The job is to hold a ball screw's thrust bearing on the stage's base, against 376 N either way and 1,130 N in a stall.

Lengths run from the base's motor end, heights from the screw's axis. The base has a 28 mm channel with its floor at -27 and wall tops at -18, 42 wide overall. A groove 12.05 wide and 1.5 deep runs down the floor's middle. M4 threads wait at 12 and 26, 9 either side; a 3 mm dowel stands 4 high at 36, 9 to one side.

The bearing is 10 × 19 × 7, from 34.2 to 41.2. A plate with two M2.5 screws, 23.2 apart and level with the axis, clamps its outer ring from the carriage's side. A 15 mm lock nut turns from 30.2 to 34.2, and a coupling sweeping 21.5 mm ends at 26. The carriage stops against the part at 41; the rail begins at 43.5. Stay below +15. Yearly need: 5,000.

Thrust acts 27 mm above the floor and tries to tip the block, so it wants a long foot. That makes an L, which I saw from an extruded 6063-T6 angle and finish on the mill.

The foot is 40 long and 27 wide. The upright is 10 thick and spreads to 42 wide above the base's walls, with a 0.4 gap there so that only the foot seats. The upright's weakest section is 27 × 10, just above the foot: 1,130 × 18.5 / 450 = 46 MPa in a stall.

A 12 mm tongue under the foot centres the block in the groove. The four M4 heads are sunk 4.5.

The bearing seat is 6.8 deep for a 7 mm bearing, so the ring stands 0.2 out and the plate clamps it. A 16 mm opening behind leaves a 1.5 mm shoulder for the outer ring and 0.5 round the lock nut. Seat and sole are measured from each other, because they set the screw's height.

CAD program (CadQuery, mm):

```python
"""Support block. Its origin is on the axis, in the face toward the thread."""

import cadquery as cq

AXIS_Z = 42
WIDTH = 42  # base, support block, end plate and carriage
EDGE = 0.3  # broken edges and lead-ins
DIE_R = 0.4  # corners of the extrusions
TAP_DRILL = {2.5: 2.05, 3: 2.5, 4: 3.3}
CLEARANCE = {2.5: 2.9, 3: 3.4, 4: 4.5}
COUNTERBORE = {2.5: 5, 3: 6, 4: 7.5}
BASE_H = 24
FLOOR_Z = 15
DOWEL_D = 3
DOWEL_IN_PLATE = 4.5
DOWEL_PLAY = 0.1
SUPPORT_X, SUPPORT_T, SUPPORT_TOP, SUPPORT_R = 31, 10, 56, 3
SUPPORT_GAP = 0.4  # over the base's walls, so that only the foot seats
FOOT_X, FOOT_W, FOOT_H, FOOT_SINK = 1, 27, 8.5, 4.5
FOOT_L = SUPPORT_X + SUPPORT_T - FOOT_X
ROOT_R = 0.8  # between foot and upright
FOOT_HOLES_X, FOOT_HOLE_PITCH = (12, 26), 18
TONGUE_H = 1.3  # lies in the rail's seat
FOOT_DOWEL = (FOOT_HOLE_PITCH / 2, SUPPORT_X + SUPPORT_T / 2)  # across, along the base: it backs the screws against thrust
FIXED_BEARING = (10, 19, 7, 12.9)  # 3800, two rows in angular contact: C0 1.4 kN, which allows 1.8 kN of thrust
FIXED_SEAT = FIXED_BEARING[1] + 0.01  # the middle of H7
BEARING_OPENING = 16
RETAINER_PITCH = 23.2
RETAINER_TAPPED_L, RETAINER_DRILLED_L = 6.5, 7.5
NIP = 0.2  # the bearing stands so far out of its seat
RAIL_W = 12


def pair(pitch, y=0.0):
    return [(-pitch / 2, y), (pitch / 2, y)]


def facing_up(y):
    """The level plane at y; its own y runs toward the motor."""
    return cq.Plane(origin=(0, y, 0), xDir=(1, 0, 0), normal=(0, 1, 0))


def bore(d, depth, edge=EDGE):
    """A flat-bottomed bore with a lead-in, as a tool that goes down from z = 0."""
    return (
        cq.Workplane("XZ")
        .polyline([(0, 0), (d / 2 + edge, 0), (d / 2, -edge), (d / 2, -depth), (0, -depth)])
        .close()
        .revolve(360, (0, 0, 0), (0, 1, 0))
    )


FOOT_HOLES = [(y, x) for x in FOOT_HOLES_X for y, _ in pair(FOOT_HOLE_PITCH)]  # across, along the base


def support_angle():
    """The angle that it is sawn from."""
    low, foot, top = (z - AXIS_Z for z in (FLOOR_Z - TONGUE_H, FLOOR_Z + FOOT_H, SUPPORT_TOP))
    return (
        cq.Workplane("YZ", origin=(-WIDTH / 2, 0, 0))
        .polyline([(low, 0), (top, 0), (top, -SUPPORT_T), (foot, -SUPPORT_T), (foot, -FOOT_L), (low, -FOOT_L)])
        .close()
        .extrude(WIDTH)
        .edges(cq.selectors.NearestToPointSelector((0, foot, -SUPPORT_T)))
        .fillet(ROOT_R)
        .edges("|X and (<Y or >Y or <Z)")
        .fillet(DIE_R)
    )


def bar(width, bottom, height):
    """A bar along the screw, as long as the foot."""
    return cq.Workplane("XY", origin=(0, bottom, -FOOT_L)).box(width, height, FOOT_L, centered=(True, False, False))


sole, shoulder = FLOOR_Z - AXIS_Z, BASE_H + SUPPORT_GAP - AXIS_Z

# upright, foot and tongue
outline = (
    bar(WIDTH, shoulder, SUPPORT_TOP - AXIS_Z - shoulder).edges("|Z and >Y").fillet(SUPPORT_R)
    .union(bar(FOOT_W, sole, shoulder - sole).edges("|Z and <Y").chamfer(EDGE))
    .union(bar(RAIL_W, sole - TONGUE_H, TONGUE_H).edges("|Z and <Y").chamfer(EDGE))
)

dowel_hole = (
    bore(DOWEL_D + DOWEL_PLAY, DOWEL_IN_PLATE)
    .rotate((0, 0, 0), (1, 0, 0), 90)
    .translate((FOOT_DOWEL[0], sole, FOOT_DOWEL[1] - SUPPORT_X - SUPPORT_T))
)

block = (
    support_angle()
    .intersect(outline)
    .cut(bore(FIXED_SEAT, FIXED_BEARING[2] - NIP))  # seat of a 3800 bearing
    .cut(dowel_hole)
    .copyWorkplane(cq.Workplane("XY"))
    .circle(BEARING_OPENING / 2)
    .cutBlind(-SUPPORT_T)
    .pushPoints(pair(RETAINER_PITCH))
    .circle(2.5 / 2)
    .cutBlind(-RETAINER_TAPPED_L)
    .pushPoints(pair(RETAINER_PITCH))
    .circle(TAP_DRILL[2.5] / 2)
    .cutBlind(-RETAINER_DRILLED_L)
    .copyWorkplane(cq.Workplane(facing_up(sole + FOOT_H)))
    .pushPoints([(across, SUPPORT_X + SUPPORT_T - x) for across, x in FOOT_HOLES])
    .cboreHole(CLEARANCE[4], COUNTERBORE[4], FOOT_SINK)
)

result = block
```
